- Job: guard the inlet of a turbomolecular pump. Nothing thicker than 5 mm may fall through to the rotor, and the guard should block as little gas as possible.
- Seat, measured down from the inlet face: a recess of 102.2 mm diameter, then a groove of 104 mm diameter from 4.5 to 5.3 mm. The groove's floor is a ledge, open inside 100.2 mm.
- Above: a centring ring fills the edge of the recess down to 4.5 mm. Nothing may rise past the inlet face.
- Below: blades turn at 60,000 rpm between radii 26 and 49.5 mm, with their top edges 8.5 mm down. The hub reaches up to 7.5 mm down.
- Handling: users lift the guard out for washing and put it back, with at most a small hook. It must stay put with the pump any way up.
- Environment: high vacuum, baked at 80 °C. No loose particles.
- Quantity: 3,000 a year.

The 5 mm limit sets the mesh: hexagons 4.4 mm across flats with 0.6 mm webs. This leaves the mesh (4.4/5)² = 77% open.

The part is cut from 0.6 mm sheet, then domed in a press. The dome rises 4.4 mm, away from the rotor, so a push in the middle has further to go before it reaches anything turning. Its crown stays 0.3 mm below the inlet face.

The 101.6 mm rim rests on the ledge. Three lobes reach 0.7 mm under the recess wall and hold the screen any way up. One lobe sits on a spring finger, 2 mm wide and 26 mm long, with an eye for a hook. Drawing it back 0.7 mm takes 3 × 190,000 × 0.4 × 0.7 / 26³ = 9 N. The root then sees 9 × 26 / 0.4 = 585 MPa. Annealed stainless would stay bent, hence spring-hard 301. Tilting the screen out also flexes the rim opposite, which is to be tried.

Electropolishing takes off burrs that could drop into the blades.

The model, in build123d:

```python
"""Inlet screen. Domed away from the rotor, it bears 60 N in the middle.

z = 0 is the underside of the rim, on the ledge 5.3 mm below the inlet face; z points up, out of the pump.
"""

from math import atan2, cos, degrees, hypot, radians, sin
from build123d import *

FLANGE_R = 65
SCREEN_R, SCREEN_T, DOME_R, DOME_H, MESH_R, MESH_PITCH, MESH_WEB = 50.8, 0.6, 210, 4.4, 47, 5, 0.6
LOBE_R, LOBE_HALF, LOBE_ANGLES = 51.8, 3, range(0, 360, 120)  # three lobes lie in the groove; the first is on a spring finger
FINGER_R, FINGER_SLOT, FINGER_ARC, EYE_R, EYE_D = 48.8, 1.2, 30, 50, 1.2  # 10 N at the eye draws it clear


def polar(r, angle):
    return r * cos(radians(angle)), r * sin(radians(angle))


MESH_CELL = [polar((MESH_PITCH - MESH_WEB) / 2 / cos(radians(30)), a) for a in range(30, 360, 60)]


def mesh_holes():
    """The cells keep clear of the finger's slot."""
    cells = [((i + j % 2 / 2) * MESH_PITCH, j * MESH_PITCH * cos(radians(30))) for j in range(-12, 13) for i in range(-12, 13)]
    return [(x, y) for x, y in cells if hypot(x, y) <= MESH_R - 3 * (-LOBE_HALF - 5 < degrees(atan2(y, x)) < FINGER_ARC + 5)]


def screen_rim():
    """Radius, first and last angle of each arc; straight lines join them."""
    arcs = [arc for a in LOBE_ANGLES for arc in ((LOBE_R, a - LOBE_HALF, a + LOBE_HALF), (SCREEN_R, a + LOBE_HALF, a + LOBE_ANGLES.step - LOBE_HALF - 1))]
    return arcs + [(FINGER_R - FINGER_SLOT, -LOBE_HALF - 1, FINGER_ARC), (FINGER_R, FINGER_ARC, -LOBE_HALF)]


def under_dome(skin=0):
    """All that lies under the screen, grown by skin."""
    with BuildPart() as part:
        with BuildSketch(Plane.XZ) as section:
            with Locations((0, DOME_H - DOME_R)):
                Circle(DOME_R + skin)
            with Locations((0, skin)):
                Rectangle(FLANGE_R, 20, align=(Align.MIN, Align.MAX))
            Rectangle(FLANGE_R, 30, align=(Align.MIN, Align.CENTER), mode=Mode.INTERSECT)
            fillet(section.vertices().filter_by_position(Axis.X, 1, SCREEN_R), 5 - skin)
        revolve(axis=Axis.Z)
    return part.part


arcs = [Edge.make_three_point_arc(*[polar(r, a) for a in (first, (first + last) / 2, last)]) for r, first, last in screen_rim()]
rim = Wire(arcs + [Edge.make_line(a @ 1, b @ 0) for a, b in zip(arcs, arcs[1:] + arcs)])
holes = [Pos(cell) * Wire.make_polygon(MESH_CELL) for cell in mesh_holes()] + [Pos(EYE_R, 0) * Wire.make_circle(EYE_D / 2)]
with BuildPart() as part:
    extrude(Pos(Z=-1) * Face(rim, holes), 2 * DOME_H, dir=(0, 0, 1), clean=False)
    add(under_dome(SCREEN_T) - under_dome(), clean=False, mode=Mode.INTERSECT)

result = part.part
```
